This part joins everything in a robot hand's palm to the wrist. Datum: centre of the wrist's outer face, z to the fingertips, y out of the palm; mm.

- Wrist post: back face y −12.5, 20 wide, z 5 to 23; M3 threads at x ±6.5, z 11.5 and 19.
- Finger units, 11.4 wide: knuckles at x 30.75, 10.25, −10.25, −30.75 and z 138, 145, 142, 134. Back faces y −3.5 (outer two) and −5; M2 threads 3.6 either side, 7.3 below the knuckle. A 12 mm motor ends 12 below each knuckle, its back at y −8.5 or −10. The gear cover, 45 to 54 below the knuckle, is 15.8 wide.
- Thumb unit: back face y −7.5; M2 threads at (x, z) 14, 58; 14, 78; −10, 69.5.
- Circuit board behind: M2 at x ±20.5, z 78 and 92.
- Palm shell: posts at x ±20.5, z 121.5, y −5.5.
- Back shell: two tabs, 4.6 wide, lie on the spar tops at z 133 and reach forward to y −8.1; an M2 screw goes down through each at x ±20.5, y −10.5.

Each finger takes 12 N, 81 mm beyond its knuckle. We build 150 a year.

The load wants a stiff path from four knuckles to one narrow post. Neighbouring motors leave gaps 8.5 mm wide at x ±20.5, so two spars run up there and splay in to the post at the bottom. They are 3 mm wide, as the gear covers leave only 4.7 mm there, and up to 13 mm deep. At z 50, where the depth drops to 10, four fingers bend them with 48 × 171 = 8.2 N m: about 82 MPa in two full spars. The thumb unit reaches to x 20, and its seat takes 1.2 mm off the width of the spar at x 20.5, over the front 2 mm of its depth. That brings this spar to about 96 MPa, still small for 7075.

Each finger also twists its seat with about 1 N m. The bar over the motors is therefore 8.5 mm deep between the spars, with gussets behind the inner motors. Beside each spar, above z 133, the room for the back shell's tabs leaves only 2.5 mm of that depth; if this strip took the whole twist alone, it would see about 70 MPa of shear, which 7075 bears easily. Every finger sits in a groove 1 mm deep, which sets its angle before the screws are tight. Cross bars carry the thumb unit.

I mill it from plate. Nearly all features face front or back; only two threads in the spar tops need another side. It is anodised black.

The model, in build123d:

```python
"""Palm frame."""

import math
from build123d import *

PLAY = 0.05
PITCH = {1.6: 0.35, 2: 0.4, 3: 0.5, 7: 0.5, 10: 0.75}
FREE = {1.6: 1.8, 2: 2.2, 3: 3.2}
M2_CAP_SEAT = 4.2
MOTOR_L = 35
GUIDE_R = 5.7
HINGE_Z = 47
SEATS = {"index": (30.75, 3.5, 138), "middle": (10.25, 2, 145), "ring": (-10.25, 2, 142), "little": (-30.75, 3.5, 134)}
EAR_OUT = GUIDE_R
BASE_BACK = -7
BASE_SCREWS = [(way * 3.6, -7.3) for way in (1, -1)]
SWING_AXIS = (17.5, 7.5)
SWING_Z = 69.5
SWING_BACK = -7.5
HUB_Z = (54.8, 84.5)
SWING_FLANGE_T = 0.75
SWING_EAR_T = 3
SWING_GUIDE = 39.3
SWING_PLATE = (SWING_AXIS[0] - HINGE_Z + SWING_GUIDE, 20)
SWING_SCREWS = [(14, 58), (14, 78), (-10, SWING_Z)]
WEB_THREAD = 2.5  # how far the last of these screws goes into the thumb unit, which has a bore behind that thread
FLANGE_T = 5
POST_HALF = 10
POST_TOP = 23
POST_SCREWS = [(way * 6.5, z) for way in (1, -1) for z in (11.5, 19)]
FRAME_BACK, FRAME_WEB, BAR_BACK, RIB_FRONT = -15.5, -12.5, -8, -5.5
BEAM_BACK, BEAM_FRONT, BEAM_END, LEAD_WAY = -14, -10.4, 30.75, 12.2  # the knuckle bar's deep middle, and its gussets behind the motors, which leave the leads a way
RAIL_X = 20.5
RAIL_W = 3
RIB_TOP = 133
SHELL_POST_Z = 121.5
TAB_Y = -9.3
TAB_ROOM = 4
SPAR_FRONT, SPAR_DEEP, SPAR_FOOT = -2.5, (12, 50), POST_HALF + 0.1  # the spars are deepest where they bend most
SPAR_KNEES = (SPAR_FOOT + RAIL_W, 27), (RAIL_X + RAIL_W / 2, 45)
BOARD_Z = 85
BOARD_HOLES = [(way * RAIL_X, BOARD_Z + up * 7) for way in (1, -1) for up in (1, -1)]
UP = (Align.CENTER, Align.CENTER, Align.MIN)
Y = Vector(0, 1, 0)
Z = Vector(0, 0, 1)


def outline(*corners):
    """A polygon; a corner's third number rounds it."""
    with BuildSketch() as sketch:
        Polygon(*[c[:2] for c in corners], align=None)
        for u, v, *radius in corners:
            if radius:
                fillet(sketch.vertices().sort_by_distance((u, v, 0))[0], radius[0])
    return sketch.sketch


def through(sketch, y0, y1, mode=Mode.ADD):
    """Extrudes an (x, z) profile from y0 to y1."""
    extrude(Plane.XZ.offset(-y0) * sketch, y1 - y0, dir=Y, mode=mode)


def panel(u0, u1, v0, v1, radius=0):
    return outline(*[(u, v, radius) if radius else (u, v) for u, v in ((u0, v0), (u1, v0), (u1, v1), (u0, v1))])


def boss(at, along, d, length, mode=Mode.ADD):
    with Locations(Plane(at, z_dir=along)):
        Cylinder(d / 2, length, align=UP, mode=mode)


def hole(at, along, d, depth):
    boss(at, along, d, depth, Mode.SUBTRACT)


def tap_depths(d, screw):
    """Depth of thread and of core hole under a screw that goes in so far."""
    return screw + 1.6 * PITCH[d], screw + 3.3 * PITCH[d]


def tapped(at, along, d, screw):
    thread, core = tap_depths(d, screw)
    hole(at, along, d, thread)
    hole(at, along, d - PITCH[d], core)


SWING_EARS = (HUB_Z[0] - PLAY - SWING_FLANGE_T - SWING_EAR_T, HUB_Z[1] + PLAY + SWING_FLANGE_T)
KNUCKLE_GRIP, SWING_GRIPS, SHELL_GRIP = 3, (4, 4, 8 - WEB_THREAD), 4  # of the frame under its M2 x 8 screws

leg, rail = SPAR_FOOT, RAIL_W / 2
with BuildPart() as frame:
    through(panel(-leg, leg, FLANGE_T, POST_TOP), FRAME_BACK, FRAME_WEB)
    for way in (1, -1):
        spar = [(leg, FLANGE_T), (leg + RAIL_W, FLANGE_T), (*SPAR_KNEES[0], 8), (*SPAR_KNEES[1], 8), (RAIL_X + rail, RIB_TOP), (RAIL_X - rail, RIB_TOP), (RAIL_X - rail, 45.6, 5), (leg, 27.6, 11)]
        through(outline(*[(way * x, *rest) for x, *rest in spar]), FRAME_BACK, SPAR_FRONT)
        through(panel(way * (RAIL_X - 3), way * (RAIL_X + 3), SHELL_POST_Z - 3, RIB_TOP, 1), FRAME_BACK, RIB_FRONT)
    through(panel(-30, 30, 0, SPAR_DEEP[0]), SWING_BACK, 0, Mode.SUBTRACT)
    through(panel(-30, 30, SPAR_DEEP[1], RIB_TOP), RIB_FRONT, 0, Mode.SUBTRACT)
    through(panel(0, SWING_PLATE[1] + 0.2, SWING_EARS[0] - 3, SWING_EARS[1] + SWING_EAR_T + 3, 3), SWING_BACK, 0, Mode.SUBTRACT)  # seat of the thumb unit
    for x, z in BOARD_HOLES + SWING_SCREWS:
        boss((x, FRAME_BACK, z), Y, 5 if (x, z) in BOARD_HOLES else 6, SWING_BACK - FRAME_BACK)
    for (x0, z), half in zip(((-RAIL_X, SWING_Z), *SWING_SCREWS[:2]), (rail, rail, 2.4)):  # cross bars, which carry the thumb unit
        through(panel(x0, RAIL_X, z - half, z + half), FRAME_BACK, SWING_BACK)
    for x, y, z in SEATS.values():  # the knuckle bar: deep where the fingers twist it
        way, low = math.copysign(1, x), z + MOTOR_L + 0.6 - HINGE_Z
        through(panel(max(x - 13.25, -37.7), min(x + 13.25, 37.7), low, z - 3), BAR_BACK, RIB_FRONT)
        if abs(x) < RAIL_X:
            through(panel(-way * 3, way * RAIL_X, low, z - 3), BEAM_BACK, RIB_FRONT)
            gusset = [(LEAD_WAY, RIB_TOP + 2), (LEAD_WAY, low - 3.6), (RAIL_X - 3, low - 9), (RAIL_X, low - 9), (RAIL_X, RIB_TOP + 2)]
            through(outline(*[(way * u, v) for u, v in gusset]), BEAM_BACK, BEAM_FRONT)
        else:
            through(panel(way * RAIL_X, way * BEAM_END, low, z - 3), BEAM_BACK + 2, RIB_FRONT)
    for way in (1, -1):  # for the back shell's tabs
        through(panel(way * RAIL_X - TAB_ROOM, way * RAIL_X + TAB_ROOM, RIB_TOP, RIB_TOP + 15, 1.6), FRAME_BACK, BAR_BACK, Mode.SUBTRACT)
    for x, y, z in SEATS.values():  # a groove locates each finger unit
        face, low = y + BASE_BACK, z + MOTOR_L + 0.6 - HINGE_Z
        through(panel(x - 7, x + 7, low, z - 3), RIB_FRONT, face + 1)
        through(panel(x - EAR_OUT - 0.03, x + EAR_OUT + 0.03, low, z), face, 0, Mode.SUBTRACT)
        for dx, dz in BASE_SCREWS:
            hole((x + dx, face, z + dz), -Y, FREE[2], 6)
            hole((x + dx, face - KNUCKLE_GRIP, z + dz), -Y, M2_CAP_SEAT, 8)
    for (x, z), face, grip in [(at, SWING_BACK, grip) for at, grip in zip(SWING_SCREWS, SWING_GRIPS)] + [((way * RAIL_X, SHELL_POST_Z), RIB_FRONT, SHELL_GRIP) for way in (1, -1)]:
        hole((x, face, z), -Y, FREE[2], 11)
        hole((x, face - grip, z), -Y, M2_CAP_SEAT, 8)
    for x, z in POST_SCREWS:
        hole((x, FRAME_BACK, z), Y, FREE[3], 3)
    for x, z in BOARD_HOLES:
        tapped((x, FRAME_BACK, z), Y, 2, 3)
    for way in (1, -1):
        tapped((way * RAIL_X, TAB_Y - 1.2, RIB_TOP), -Z, 2, 6)

result = frame.part
```
